- Job: the fixed right-hand part of a low dome on a robot vacuum's top. The bin lid and a hinged release form the rest, and all three must read as one surface.
- Datum: the flat deck under the robot's centre; x right, y forward, z up from the deck.
- Dome: crown 8 mm high at x 0, y −4, falling at radius 2,400 along x and 520 along y.
- Outer edge: from (101, −55) to (108, 47), corners of radius 22 and 24. A panel surrounds it with 0.2 mm of gap.
- Release: its edge runs along x = 39, with a tab reaching x = 54 between y −19 and 16. It pivots about a y axis at x 33, z −3.6 and swings 8°, tab downward.
- It stays on the deck for life; hands press on it when the bin is taken out.
- Glossy and dark, wiped often. 150,000 a year.

The release sets the one critical edge. Its top lies about 11 mm above its pivot, so at 8° it moves 11 × sin 8° = 1.5 mm toward this cover. A gap of 1.8 mm, carried round the tab as well, leaves 0.3 mm.

The rest is a shell 1.8 mm thick, open underneath and toward the release, that stands on the deck by its rim. The rim takes the adhesive, and no screw or clip marks the surface. The sides lean in by 4°, which releases them from a polished cavity, and the top edge is rounded to 2.6 mm to match the dome's other parts.

Injection-moulded polycarbonate comes out of that tool glossy, needs no paint for its colour and withstands a pressing hand. Left bare, it is too soft for frequent wiping: dust in the cloth scratches it, and dark gloss shows every scratch. The outside therefore needs a clear hard coat, about 0.01 mm thick, which changes no gap; the rim stays bare for the adhesive.

The model, in CadQuery:

```python
"""Fan cover, where it lies in the robot: z = 0 is the floor. The brief's datum is DECK, 83.7 mm up at the robot's centre and tilted 1.5 degrees down toward the front."""

from math import acos, radians, sin, tan
import cadquery as cq

DECK_Z, DECK_FALL = 83.7, 0.026  # the deck under the panel falls toward the front
CAP = [(-101, -55, 22), (101, -55, 22), (108, 47, 24), (-108, 47, 24)]  # bin lid, release and fan cover together
CAP_HIGH, CAP_ARCH, CAP_SWEEP, CAP_WALL = 8, 520, 2400, 1.8
STRIP_X = (27, 39)
TAB = [(36, -31, 0), (54, -19, 5), (54, 16, 5), (36, 28, 0)]


def grown(points, by):
    """An anticlockwise outline of (x, y, corner radius), moved outward."""
    out = []
    for a, b, c in zip(points[-1:] + points[:-1], points, points[1:] + points[:1]):
        u = cq.Vector(b[0] - a[0], b[1] - a[1]).normalized()
        v = cq.Vector(c[0] - b[0], c[1] - b[1]).normalized()
        k = by / (1 + u.dot(v))
        r = b[2] and max(b[2] + by * (1 if u.cross(v).z > 0 else -1), 0.3)
        out.append((b[0] + k * (u.y + v.y), b[1] - k * (u.x + v.x), r))
    return out


def outline(points, z=0.0):
    corners = []
    for a, b, c in zip(points[-1:] + points[:-1], points, points[1:] + points[:1]):
        p = cq.Vector(b[0], b[1])
        u, v = (cq.Vector(a[0], a[1]) - p).normalized(), (cq.Vector(c[0], c[1]) - p).normalized()
        half = acos(u.dot(v)) / 2
        corner = [p]
        if b[2]:
            corner = [p + u * (b[2] / tan(half)), p + (u + v).normalized() * (b[2] / sin(half) - b[2]), p + v * (b[2] / tan(half))]
        corners.append([(q.x, q.y) for q in corner])
    wire = cq.Workplane("XY", origin=(0, 0, z)).moveTo(*corners[0][-1])
    for corner in corners[1:]:
        wire = wire.lineTo(*corner[0])
        if len(corner) > 1:
            wire = wire.threePointArc(corner[1], corner[2])
    if len(corners[0]) > 1:
        wire = wire.lineTo(*corners[0][0]).threePointArc(corners[0][1], corners[0][2])
    return wire.close().val()


def lean(z0, z1, draft):
    return abs(z1 - z0) * tan(radians(draft))


def drafted(points, z0, z1, draft):
    """The outline at z0, narrowing toward z1."""
    top = grown(points, -lean(z0, z1, draft))
    return cq.Workplane(obj=cq.Solid.makeLoft([outline(points, z0), outline(top, z1)], True))


DECK = cq.Plane(origin=(0, 0, DECK_Z), xDir=(1, 0, 0), normal=(0, DECK_FALL, 1))


def cap_body(t):
    """The low dome that the bin's lid, its release and the fan cover form together, on the deck."""
    middle = (CAP[0][1] + CAP[2][1]) / 2

    def section(x):
        start, top, end = ((middle + y, CAP_HIGH - t - y**2 / (2 * CAP_ARCH) - x**2 / (2 * CAP_SWEEP)) for y in (-60, 0, 60))
        return (
            cq.Workplane("YZ", origin=(x, 0, 0))
            .moveTo(*start)
            .threePointArc(top, end)
            .lineTo(middle + 60, -20)
            .lineTo(middle - 60, -20)
            .close()
            .val()
        )

    arched = cq.Workplane(obj=cq.Solid.makeLoft([section(x) for x in (-120, 0, 120)]))
    dome = drafted(grown(CAP, -t), -0.5 * t, 12, 4).intersect(arched)
    dome = dome.faces(">Z").edges().fillet(2.6 - t)
    return cq.Workplane(obj=dome.val().moved(DECK.location))


def cap_shell():
    return cap_body(0).cut(cap_body(CAP_WALL))


def strip_zone(gap):
    """The release's share of the dome, with a gap on the side to which it swings."""
    x0, x1 = STRIP_X
    plan = [(x0, -70, 0), (x1, -70, 0), (x1, TAB[0][1], 0), *TAB[1:3], (x1, TAB[3][1], 0), (x1, 70, 0), (x0, 70, 0)]
    return drafted(grown(plan, gap), 80, 95, 1.5)


bin_side = cq.Workplane("XY").box(STRIP_X[0] + 2 + 200, 160, 30, centered=False).translate((-200, -80, 70))

result = cap_shell().cut(bin_side).cut(strip_zone(1.8))
```
